- Front cover for the flight electronics of a spraying drone. It keeps out rinsing water and lets a camera and lamps look ahead.
- Datum: camera axis on the front face of the carrier plate; x across, z up, depth measured forward.
- Carrier: ±117 mm wide at the top (z = 94), narrowing to ±90 at z = -12 and ±28 at z = -22. A frame above begins at z = 95.
- Screw posts: 7 mm high, at x = ±101, z = 78 and x = ±100, z = 38.
- Boards: 66 x 80 mm, centred at x = ±55, z = 44.
- Camera: body front at 37.8 mm, 37 x 25 mm; its nose, 30 x 18 mm, goes on through the case.
- Lamp windows: four, 34 x 7 mm, at x = ±38, z = 66 and x = ±44, z = 8.
- Foam seals, 3 mm thick, squeezed to 2 mm, at carrier and camera.
- 10,000 a year.

Foam seals work only if their squeeze is right, so the case must stop on something hard. Four hollow posts inside it stand on the carrier's posts at 7 mm. The rim then ends 2 mm from the plate, and the front's inner face lies 2 mm ahead of the camera, at 39.8 mm. Both foams are squeezed by a third. The screws sit deep in the posts. These wells are open to the front and lie inside the rim's foam, so with a dry screw rinsing water can creep past its head, through its 3.2 mm hole and out between the posts, which meet dry. I therefore have each screw set in neutral-cure silicone sealant under its head when the case is fitted. Whoever opens the case cleans the screws and their seats, and seals them afresh.

I mould the case in ASA, which keeps its colour and toughness in the sun. It is a tub 228 mm wide, 109 high and 40 deep with a 2.2 mm wall. Its sides lean by 1.5 degrees to leave the mould, and its front edge is rounded by 6 mm.

The front has an opening of about 31 x 19 mm for the camera's nose and four of 34.3 x 7.3 mm for the windows. Two cheeks are raised by 0.8 mm. The middle of the lower rim is more than 110 mm from the nearest screw, so that is where I would test for leaks.

CAD program (build123d, mm):

```python
"""Avionics case. y = 0 is the carrier's front face, and forward is -y; z counts from the ground, so the camera's axis lies at z = 428."""

import math
from build123d import *

DRAFT = 0.6
FOAM_GAP = 2
CASE_DEPTH = 42
CASE_WALL = 2.2
BOSS_H = 7
CASE_SIDE = [(30, 410), (88, 420), (112, 452), (114, 519)]
CASE_RADII = [30, 16, 16, 10, 10, 16, 16, 30]
CASE_SCREWS = [(s * x, z) for s in (-1, 1) for x, z in ((101, 506), (100, 466))]
WINDOWS = [(s * x, z) for s in (-1, 1) for x, z in ((38, 494), (44, 436))]
WINDOW_L = 34
WINDOW_H = 7
CAMERA_Z = 428
CAMERA_NOSE = (30, 18)


def spot(u, v, h, along):
    """A point of an outline (u, v) at h along the axis named."""
    return Vector(*{"z": (u, v, h), "y": (u, h, v), "x": (h, u, v)}[along])


def oblong(u0, u1, v0, v1):
    return [(u0, v0), (u1, v0), (u1, v1), (u0, v1)]


def centred(length, width, u=0, v=0):
    return oblong(u - length / 2, u + length / 2, v - width / 2, v + width / 2)


def both_u(side):
    return side + [(-u, v) for u, v in reversed(side)]


def outline(points, radii, h, inset=0, along="z"):
    """An anticlockwise polygon with rounded corners, drawn in by inset."""
    corners = []
    for k, point in enumerate(points):
        p, r = Vector(*point), radii[k] if isinstance(radii, list) else radii
        come, go = (p - Vector(*points[k - 1])).normalized(), (Vector(*points[(k + 1) % len(points)]) - p).normalized()
        turn = math.atan2(come.cross(go).Z, come.dot(go))
        inward = Vector(-come.Y - go.Y, come.X + go.X).normalized()
        p += inward * (inset / math.cos(turn / 2))
        r = max(r - math.copysign(1, turn) * inset, 0.4) if r else 0
        run = r * abs(math.tan(turn / 2))
        crown = p + inward * math.copysign(r / math.cos(turn / 2) - r, turn)
        corners.append([spot(q.X, q.Y, h, along) for q in ((p - come * run, crown, p + go * run) if r else (p,))])
    edges = []
    for corner, following in zip(corners, corners[1:] + corners[:1]):
        if len(corner) == 3:
            edges.append(Edge.make_three_point_arc(*corner))
        edges.append(Edge.make_line(corner[-1], following[0]))
    return Wire(edges)


def edges_at(shape, h, along="z"):
    """The edges that lie in the plane at h."""
    return [e for e in shape.edges() if all(abs((e @ t).dot(spot(0, 0, 1, along)) - h) < 1e-4 for t in (0, 0.5, 1))]


def stack(levels, along="z", first=0, last=0):
    """A ruled loft through levels (h, points, radii, inset); first and last round the edges of its ends."""
    solid = Solid.make_loft([outline(points, radii, h, inset, along) for h, points, radii, inset in levels], ruled=True)
    for radius, level in ((first, levels[0]), (last, levels[-1])):
        if radius > 0:
            solid = solid.fillet(radius, edges_at(solid, level[0], along))
    return solid


def drafted(points, radii, h0, h1, draft=DRAFT, along="z", last=0, inset=0):
    """An extrusion from h0 to h1 that narrows by its draft."""
    return stack([(h0, points, radii, inset), (h1, points, radii, inset + abs(h1 - h0) * math.tan(math.radians(draft)))], along, last=last)


def peg(d, h0, h1, u=0, v=0, draft=0, along="z"):
    """A round boss or hole, d across at h0, that narrows by its draft toward h1."""
    plane, length = Plane(spot(u, v, h0, along), z_dir=spot(0, 0, h1 - h0, along)), abs(h1 - h0)
    if draft:
        return Solid.make_cone(d / 2, d / 2 - length * math.tan(math.radians(draft)), length, plane)
    return Solid.make_cylinder(d / 2, length, plane)


def case_body(wall=0):
    return drafted(both_u(CASE_SIDE), CASE_RADII, wall - FOAM_GAP, wall - CASE_DEPTH, 1.5, "y", last=6 - wall, inset=wall)


with BuildPart() as case:
    add(case_body())
    for s in (-1, 1):  # raised cheeks
        cheek = [(s * x, z) for x, z in ((68, 432), (84, 430), (92, 446), (92, 496), (78, 508), (64, 486))]
        add(drafted(cheek[::s], 3, 0.5 - CASE_DEPTH, -CASE_DEPTH - 0.8, 35, "y"))
    with BuildPart(mode=Mode.SUBTRACT):
        add(case_body(CASE_WALL))
        add([peg(10, -BOSS_H, -CASE_DEPTH, x, z, -DRAFT, "y") for x, z in CASE_SCREWS], mode=Mode.SUBTRACT)
    for x, z in CASE_SCREWS:  # wells; each screw is set in sealant under its head
        add([peg(6.2, -BOSS_H - CASE_WALL, -CASE_DEPTH - 1, x, z, -DRAFT, "y"), peg(3.2, -BOSS_H, -BOSS_H - 3, x, z, along="y")], mode=Mode.SUBTRACT)
    for x, z in WINDOWS:
        add(drafted(centred(WINDOW_L + 0.3, WINDOW_H + 0.3, x, z), 2, 3 - CASE_DEPTH, -CASE_DEPTH - 1, 1, "y"), mode=Mode.SUBTRACT)
    add(drafted(centred(*CAMERA_NOSE, 0, CAMERA_Z), 3, 3.5 - CASE_DEPTH, -CASE_DEPTH - 1, 1, "y", inset=-0.5), mode=Mode.SUBTRACT)

result = case.part
```
